Design the shelf for the left compartment of a television cabinet. It carries 10 kg of players and may sag 3 mm at most, even after years.

The datum is the carcass's front edge, at the height of the shelf's underside.

- The compartment is 433 mm wide between its side walls.
- Four steel pins carry the shelf, two in each wall, 82 and 290 mm back. Each has a flat spoon 8 mm wide that reaches 14.5 mm from the wall, with its upper face 5 mm above the datum. A collar 1.5 mm thick lies against the wall.
- A rail crosses behind, 360.5 mm back.
- A 40 x 40 mm mains plug must get past the shelf at the rear right corner.
- The shelf must not slide off its pins when a player is pulled out.

Quantity: 2,000 a year.

Sag comes first. At 429 x 300 x 15 mm in MDF, 10 kg and the shelf's own weight bend it about 0.5 mm (5WL³/384EI, with E = 2700 N/mm²). If creep triples that, it is still only 1.5 mm.

The shelf drops over its pins. Each spoon lies in a pocket 9 mm wide, 14 mm long and 5 deep in the underside, with 0.5 mm of play on either side. The shelf has to be lifted before it can slide forward. It stops 2 mm short of each wall to clear the pins' collars.

It ends 15.5 mm in front of the rail, which leaves a gap for cables. A 50 x 32 mm notch in the rear right corner widens that gap to a passage of 52 x 47 mm for the plug. The pockets, notch and outline are all routed from the underside of paper-faced sheet.

The part in FreeCAD (millimetres):

```python
"""Left shelf, with its underside on z = 0. The origin is the middle of its front edge, 45 mm behind the carcass's front edge."""

import FreeCAD as App
import Part
from FreeCAD import Vector

WIDTH = 1600
BOARD = 18
END_X = (WIDTH - BOARD) / 2
PILLAR_X = 340
LEFT_BAY = (-END_X, -PILLAR_X)
SHELF_T, SHELF_Y, SHELF_D, SHELF_PLAY = 15, 45, 300, 2  # SHELF_Y: from the carcass's front edge to the shelf's
NOTCH_W, NOTCH_D, NOTCH_R = 50, 32, 10  # passes a mains plug, in the shelf's rear right corner
PIN_YS = (82, 290)
POCKET_W, POCKET_L, POCKET_DEPTH = 9, 14, 5  # a shelf sits over its pins, so that it cannot slide off them
HANDS = (-1, 1)  # left, right


def shelf_end(bay):
    """From a shelf's middle to its end."""
    return (bay[1] - bay[0] - BOARD) / 2 - SHELF_PLAY


def pocket_centres(bay):
    """The middle of each pin's slot, on the shelf's end: half of the slot lies in the shelf."""
    return [(side * shelf_end(bay), y - SHELF_Y) for side in HANDS for y in PIN_YS]


def make_pocket(x, y):
    """A pin's slot, with round ends, about its middle."""
    r = POCKET_W / 2
    straight = POCKET_L - r
    a = Vector(x - straight, y - r, 0)
    b = Vector(x + straight, y - r, 0)
    c = Vector(x + straight, y + r, 0)
    d = Vector(x - straight, y + r, 0)
    outline = Part.Wire([
        Part.LineSegment(a, b).toShape(),
        Part.Arc(b, Vector(x + POCKET_L, y, 0), c).toShape(),
        Part.LineSegment(c, d).toShape(),
        Part.Arc(d, Vector(x - POCKET_L, y, 0), a).toShape(),
    ])
    return Part.Face(outline).extrude(Vector(0, 0, POCKET_DEPTH))


bay = LEFT_BAY
notch_side = 1

end = shelf_end(bay)
notch = Part.makeBox(
    2 * NOTCH_W, 2 * NOTCH_D, SHELF_T,
    Vector(notch_side * end - NOTCH_W, SHELF_D - NOTCH_D, 0),
)
upright_edges = [e for e in notch.Edges if e.BoundBox.ZLength > SHELF_T / 2]
notch = notch.makeFillet(NOTCH_R, upright_edges)
pockets = [make_pocket(x, y) for x, y in pocket_centres(bay)]
shelf = Part.makeBox(2 * end, SHELF_D, SHELF_T, Vector(-end, 0, 0))
shelf = shelf.cut([notch] + pockets)

result = shelf
Part.show(result)
```
